Above the root of a helicopter's tail boom, a shelf holds the attitude sensor and a tower with the crew's switches. Datum: the middle line and the front one of two supports.

- Supports: 10 mm thick and flat on top, the second 131 mm behind the first. Each has M4 threads 70 mm to either side.
- Attitude sensor, 320 g, on four soft mounts with M4 studs. They form a rectangle 80 long and 52 wide, centred 67 mm behind the datum.
- Switch tower, 88 x 72 mm, centred 38 mm ahead. Its screws come from below at 19 and 75 mm ahead, 29 mm to either side. Three leads drop out of it 52 mm ahead.
- Someone may strike the stop button, 58 mm ahead, with 100 N.
- Cables up to 8 mm thick slope down 74 mm from the middle line, from 40 mm ahead just above the shelf to 63 mm ahead well below it.
- Damp air. 60 a year.

All the neighbours meet one level, so a flat sheet will do, cut by laser with every hole in place and no bends.

The tower hangs out over the front support, and that sets the thickness. A 100 N blow, 58 mm out, bends 160 mm of sheet less two screw holes: 5,800 / (151 x 3² / 6) = 26 MPa in 3 mm of 5052, which yields at about 190. At 58 MPa, 2 mm would be strong enough too, but it would give 3.4 times as far under the hand. The pressed-in M4 nuts under the sensor's mounts need only about 1.4 mm of metal and would hold in either.

The sheet is 228 mm long and 160 wide over the supports. Ahead of them it narrows to 84 mm, so that the cables drop past its edge and need no hole. The tower's own leads go through a 30 mm hole. On a bare edge the leads, the stop button's among them, would chafe through as the craft shakes, so the hole is lined with a rubber grommet for a 30 mm hole in 3 mm sheet. It is pushed in after the coating is baked and before the leads are drawn in.

The corners are rounded to 6 mm for the hands and cables that pass them. Powder coating keeps off the damp.

CAD program (CadQuery, mm):

```python
"""Sensor shelf. x = 0 is the rotor's mast, 425 mm ahead of the front support, and x runs aft; z = 0 is the sheet's underside."""

import cadquery as cq


def corners(u, v, u0=0, v0=0):
    return [(u0 + a * u, v0 + b * v) for a in (-1, 1) for b in (-1, 1)]


CLEAR = {3: 3.4, 4: 4.5, 5: 5.5, 6: 6.6, 8: 9}  # holes for screws
TAPPING_CLEAR = 3.9
CLINCH_HOLE = {4: 5.4, 5: 6.4}
SADDLE_X = (425, 556)
SHELF_X, SHELF_HALF, SHELF_SHEET, SHELF_SCREWS = (338, 566), 80, 3, [(x, y) for x in SADDLE_X for y in (-70, 70)]
PANEL_X = 387
PANEL_SCREWS = corners(28, 29, -9, 0)
ATTITUDE_X = 492
ATTITUDE_FEET = corners(40, 26)


def make_sensor_shelf():
    return (
        cq.Workplane("XY")
        .polyline([
            (SHELF_X[0], 42), (414, SHELF_HALF), (SHELF_X[1], SHELF_HALF),
            (SHELF_X[1], -SHELF_HALF), (414, -SHELF_HALF), (SHELF_X[0], -42),
        ])
        .close()
        .extrude(SHELF_SHEET)
        .edges("|Z").fillet(6)
        .faces(">Z").workplane(origin=(0, 0, 0))
        .pushPoints(SHELF_SCREWS).hole(CLEAR[4])
        .pushPoints([(ATTITUDE_X + x, y) for x, y in ATTITUDE_FEET]).hole(CLINCH_HOLE[4])
        .pushPoints([(PANEL_X + x, y) for x, y in PANEL_SCREWS]).hole(TAPPING_CLEAR)
        .pushPoints([(PANEL_X - 14, 0)]).hole(30)  # for the tower's leads, in a rubber grommet
    )


result = make_sensor_shelf()
```
